All leads and hoses of a robot enter through the back of its base. Close that opening with a panel that carries the plugs.

Datum: base centreline, u across, v up from the floor. The rear face is 124 wide and 163 high; the opening runs from u = -46 to 46 and v = 16 to 148. M4 threads: u = ±51 at v = 14, 82 and 150. A 3 mm foam gasket is to be squeezed to 2 mm, no more.

It carries:
- a connector: cut-out 35 × 60, four M4 on 32 × 83, body 43 wide;
- a 15-way D-sub from behind, screws 33.3 apart;
- three M12 air fittings with 14 mm hexagon nuts;
- inside, a board of 28 × 70 with M3 holes on 20 × 62, a cell holder with two M3 screws 30 apart, and an M4 earth stud.

One person must be able to draw it back and change the cell. 600 a year.

Many openings in one plane call for flat sheet and a laser: 2 mm DC01, 118 × 152 mm, with 5 mm corners. It overlaps the base's opening by 13 mm at the sides and 10 mm above and below.

Loose nuts behind a panel that is drawn back on its leads would be a nuisance. The connector's nuts, the standoffs and the earth stud are therefore pressed into round holes, for which 2 mm of soft steel is enough. Six holes of 7.1 mm take pressed spacers that stop the gasket at 2 mm.

The connector goes to one half, at u = 23. D-sub and air fittings form a column at u = -36. The board stands upright between them, 2.5 mm from the connector's cut-out and about 3 mm from the nuts. The cell holder lies across the top, at v = 118, where it can be reached as soon as the panel is tilted.

CAD program (CadQuery, mm):

```python
"""Rear panel."""

import cadquery as cq

SHEET = 2
CLINCH_HOLE, STUD_HOLE, STANDOFF_HOLE, GAP_SPACER = 5.4, 4, 4.2, 7.1  # self-clinching M4 nut, M4 stud, M3 standoff and M4 spacer
REAR_WIDTH, REAR_Z, REAR_CORNER = 118, (6, 158), 5
REAR_SCREWS = [(u, v) for u in (-51, 51) for v in (14, 82, 150)]
CONNECTOR_AT, CONNECTOR_CUT, CONNECTOR_HOLES = (23, 63), (35, 60), (32, 83)  # size 10B
REAR_SOCKET, REAR_AIR = (-36, 40), [(-36, 72), (-36, 91), (-36, 110)]
BOARD_AT = (-11, 68)
BOARD_HOLES = (20, 62)
HOLDER_AT, HOLDER_SCREWS, EARTH_AT = (12, 118), 30, (-14, 25)
DSUB_CUT = (28.8, 11.4)
DSUB_SCREWS = 33.3
DSUB_SLOT = 3.2
AIR_THREAD = 12


def corners(width, height, centre=(0, 0)):
    return [(centre[0] + i * width / 2, centre[1] + j * height / 2) for i in (-1, 1) for j in (-1, 1)]


def both(size):
    return -size / 2, size / 2


CONNECTOR_SCREWS = corners(*CONNECTOR_HOLES, CONNECTOR_AT)
BOARD_SCREWS = corners(*BOARD_HOLES, BOARD_AT)
HOLDER_HOLES = [(HOLDER_AT[0] + u, HOLDER_AT[1]) for u in both(HOLDER_SCREWS)]


def rounded_plate(width, height, radius, centre):
    return (
        cq.Workplane("XY")
        .pushPoints([centre])
        .rect(width, height)
        .extrude(SHEET)
        .edges("|Z")
        .fillet(radius)
    )


result = (
    rounded_plate(REAR_WIDTH, REAR_Z[1] - REAR_Z[0], REAR_CORNER, (0, sum(REAR_Z) / 2))
    .cut(rounded_plate(DSUB_CUT[1], DSUB_CUT[0], 3, REAR_SOCKET))
    .cut(rounded_plate(*CONNECTOR_CUT, 2, CONNECTOR_AT))
    .pushPoints([REAR_SOCKET])
    .slot2D(DSUB_SCREWS + DSUB_SLOT, DSUB_SLOT, 90)
    .cutBlind(SHEET)
    .pushPoints(REAR_AIR)
    .circle(AIR_THREAD / 2 + 0.2)
    .cutBlind(SHEET)
    .pushPoints(CONNECTOR_SCREWS)
    .circle(CLINCH_HOLE / 2)
    .cutBlind(SHEET)
    .pushPoints([EARTH_AT])
    .circle(STUD_HOLE / 2)
    .cutBlind(SHEET)
    .pushPoints(BOARD_SCREWS + HOLDER_HOLES)
    .circle(STANDOFF_HOLE / 2)
    .cutBlind(SHEET)
    .pushPoints(REAR_SCREWS)
    .circle(GAP_SPACER / 2)
    .cutBlind(SHEET)
)
```
